Body of a small peristaltic pump on the outside of a sheet case.

Datum: shaft axis on the case's outer face; y up, z outward.
- Stepper behind the wall: M3 screws on a 31 mm square, from the outside; shaft 5 mm.
- Rotor: 34 mm, from z = 5.5 to 24. Its rollers press a 4 mm tube at z = 12.
- The tube runs down at x = ±18 to two M5 bulkhead connectors with 12 mm of thread.
- Pressure shoe: 64 mm wide, from z = 5 to 19. It stands on a seat at y = 2, which sets the tube's squeeze, and is held by two M4 studs at x = ±27.
- A clear window closes the front, with M3 thumb screws at (±27, -20).
- Room: x = ±42.

The pump turns at 100 rpm with up to 0.4 N m. Leaks of water and alcohol are possible. 150 a year.

The distance from shaft to shoe seat decides how hard the tube is squeezed, so seat, threads and motor holes belong in one rigid piece. It is milled from 6061 aluminium and anodised, 64 × 60 × 25.5 mm.

The back is 4.5 mm thick. The motor screws are countersunk flush in it, since the rotor passes only 1 mm above and the shoe 0.5 mm. They lie outside the 34 mm rotor, so a key reaches them past it.

A U-shaped wall stands on the back: 10 mm at the sides, 8 mm at the bottom. The pocket is 44 mm wide, which leaves 5 mm beside the rotor and 2 mm beside the tube. The side walls end at y = 2 as the shoe's seat, and the studs screw 9 mm into them, in 10.5 mm threads, with 3 mm of metal on each side.

The connectors screw through the bottom wall in line with the tube. At 25.5 mm the front edge holds the window 1.5 mm clear of the rotor.

What leaks from the tube runs down to the bottom wall. In a closed pocket it would collect there, and once it stood 24 mm deep it would run through the 8 mm shaft hole into the motor. So a 6 mm hole drains the pocket through the bottom wall at x = 0, z = 12, midway between the connectors. Its edge lies 9 mm in front of the case, and leaks drip outside.

CAD program (CadQuery, mm):

```python
"""Pump block."""

import cadquery as cq

PITCH = {3: 0.5, 4: 0.7, 5: 0.8, 6: 1, 8: 1.25}
CLEAR = {3: 3.4, 4: 4.5}
SINK = {3: 6.72, 4: 8.96}  # ISO 10642 heads

MOTOR_PITCH = 31
ROLLER_R = 14
ROLLER_D = 8
TUBE_Z = 12
TUBE_R = ROLLER_R + ROLLER_D / 2
BLOCK_W, BLOCK_Y, BLOCK_BACK, BLOCK_T, BLOCK_WALL, BLOCK_SEAT = 64, (-36, 24), 4.5, 25.5, 10, 2
SHOE_SCREW = 27
STUD_SEAT = 9
BLOCK_DRAIN = 6  # leaks leave here before they rise to the shaft hole
WINDOW_SCREWS = [(-SHOE_SCREW, -20), (SHOE_SCREW, -20)]


def tapped(body, plane, points, d, depth):
    """A blind thread, drilled three pitches deeper."""
    return (
        body.copyWorkplane(plane)
        .pushPoints(points)
        .hole(d, depth)
        .pushPoints(points)
        .hole(d - PITCH[d], depth + 3 * PITCH[d])
    )


def between(width, ys, z=0, radius=0):
    """A block from its edges."""
    body = (
        cq.Workplane("XY", origin=(0, sum(ys) / 2, z))
        .rect(width, ys[1] - ys[0])
        .extrude(BLOCK_T)
    )
    return body.edges("|Z").fillet(radius) if radius else body


BLOCK_LEDGE = BLOCK_Y[0] + 8

floor = cq.Workplane("XY", origin=(0, 0, BLOCK_BACK))
top = cq.Workplane("XY", origin=(0, 0, BLOCK_T))
seat = cq.Workplane("ZX", origin=(0, BLOCK_SEAT, 0))  # local x is up
front = cq.Workplane("XZ", origin=(0, BLOCK_Y[0], 0))

block = (
    between(BLOCK_W, BLOCK_Y, radius=4)
    .cut(between(2 * BLOCK_W, (BLOCK_SEAT, BLOCK_W), BLOCK_BACK))
    .cut(between(BLOCK_W - 2 * BLOCK_WALL, (BLOCK_LEDGE, BLOCK_W), BLOCK_BACK, 4.5))
)
block = (
    block.copyWorkplane(floor)
    .pushPoints([(0, 0)])
    .hole(8)
    .rarray(MOTOR_PITCH, MOTOR_PITCH, 2, 2)
    .cskHole(CLEAR[3], SINK[3], 90)
)
block = tapped(block, top, WINDOW_SCREWS, 3, 8)
block = tapped(block, seat, [(TUBE_Z, -SHOE_SCREW), (TUBE_Z, SHOE_SCREW)], 4, STUD_SEAT + 1.5)
block = (
    block.copyWorkplane(front)
    .pushPoints([(-TUBE_R, TUBE_Z), (TUBE_R, TUBE_Z)])
    .hole(5, BLOCK_LEDGE - BLOCK_Y[0] + 4)
    .pushPoints([(0, TUBE_Z)])
    .hole(BLOCK_DRAIN, BLOCK_LEDGE - BLOCK_Y[0])
)

result = block
```
